Every filling stroke of a hand dispenser ends when a stop inside its sliding sleeve strikes a collar on top of the fixed cylinder guard. From the guard's top face as datum, the strike must happen 10 mm below; the stop is 11 mm wide and its inner face runs 14.4 mm from the axis, in a sleeve whose bore narrows to 34 mm. The guard is moulded PP, 25.15 mm outside and 20.1 mm inside at the top. A glass cylinder within it, 16 mm outside and 12.25 mm bore, ends 1 mm above the datum; the collar centres it and keeps it in, with at least 0.6 mm of height free because the guard shrinks more in cold transport. A piston 12.3 mm across must pass through, and a moving part comes within 8.7 mm above the datum. The collar goes on after the sleeve and before the piston, from above through the sleeve, and carries 30 N upward. Quantity: 20,000 a year.

Access only from above, and a guard of PP, favour a moulded PP collar welded on by ultrasound, with no screws to reach.

The weld is a shear joint: a land 1.5 mm deep, moulded 0.2 mm a side tight on the guard, melts as the collar is driven down until its roof seats. Its area is π × 25.15 × 1.5 = 118 mm², so 30 N shears it at 0.25 MPa on average. The stop pulls at one side, about 15.5 mm from the axis, which raises the near side to 0.25 × (1 + 2 × 15.5 / 12.6) = 0.9 MPa, still little for PP, which yields at about 30 MPa. Samples still need a pull test.

The striking flange is 33.6 mm across, 0.2 mm a side clear of the sleeve's narrowest bore, and 2.5 mm thick. It overlaps the stop by up to 2.4 mm, about 22 mm² in all, or 1.4 MPa.

Inside, a 16.4 mm recess centres the glass and leaves 0.8 mm above it. The hole through the top is at least 13.05 mm, wide enough for the piston yet narrow enough to keep the glass in. The top ends 4 mm above the guard.

The model, in CadQuery:

```python
"""Stop collar. The upper stop of every dose. Its roof seats on the guard, to which it is welded; it only centres the glass and keeps it in. Z = 0 is the striking face, 10 mm below the guard's top face, and z points up."""

import math
import cadquery as cq

DRAFT = math.tan(math.radians(0.6))
PLAY = 0.2  # a side, between the glass and its recess
ADAPTER_Z = 193
ADAPTER_TOP = 40
BLOCK_Z = ADAPTER_Z + ADAPTER_TOP
BLOCK_H = 39.5
FLOOR = 25
BORE, GLASS_D, GLASS_L = 12.25, 16, 140
GUARD_Z, GUARD_H, GUARD_R, GUARD_BASE = BLOCK_Z + BLOCK_H, 124.5, 13.8, 7.5
GUARD_TOP_R = GUARD_R - (GUARD_H - GUARD_BASE) * DRAFT
COLLAR_R, COLLAR_H, GLASS_ROOM = 16.8, 14, 0.8  # the room lets the guard shrink in the cold
WELD_L, WELD_SHEAR = 1.5, 0.2  # the collar's shear joint: its depth, and its interference a side
FLOOR_Z = BLOCK_Z + FLOOR
SLEEVE_Z = 283
ZERO = 98
SEGMENT_H = 12
COLLAR_Z = SLEEVE_Z + ZERO + SEGMENT_H / 2
COLLAR_ROOF = GUARD_Z + GUARD_H - COLLAR_Z

r, glass, keeper = GUARD_TOP_R, GLASS_D / 2 + PLAY, FLOOR_Z + GLASS_L + GLASS_ROOM - COLLAR_Z
land = r - WELD_SHEAR  # the shear joint's land, as moulded; it melts into the guard as the horn drives the collar home
weld = [(land, COLLAR_ROOF), (land + WELD_L * DRAFT, COLLAR_ROOF - WELD_L), (r + 0.1, COLLAR_ROOF - WELD_L - 0.3)]
collar = (
    cq.Workplane("XZ")
    .polyline([
        (r + 0.25, 0), (COLLAR_R, 0), (COLLAR_R - 0.05, 2.5), (15.2, 2.5),
        (15, COLLAR_H - 1.5), (11, COLLAR_H - 1.5), (10.5, COLLAR_H), (BORE / 2 + 0.6, COLLAR_H),
        (BORE / 2 + 0.4, keeper), (glass, keeper), (glass + 0.3, COLLAR_ROOF), *weld,
    ])
    .close()
    .revolve(360, (0, 0), (0, 1))
)
collar = collar.edges("%CIRCLE").filter(lambda e: abs(e.radius() - 15.2) < 1e-3).fillet(0.8)
collar = collar.edges("%CIRCLE").filter(lambda e: abs(e.radius() - 15) < 1e-3).fillet(1)

result = collar
```
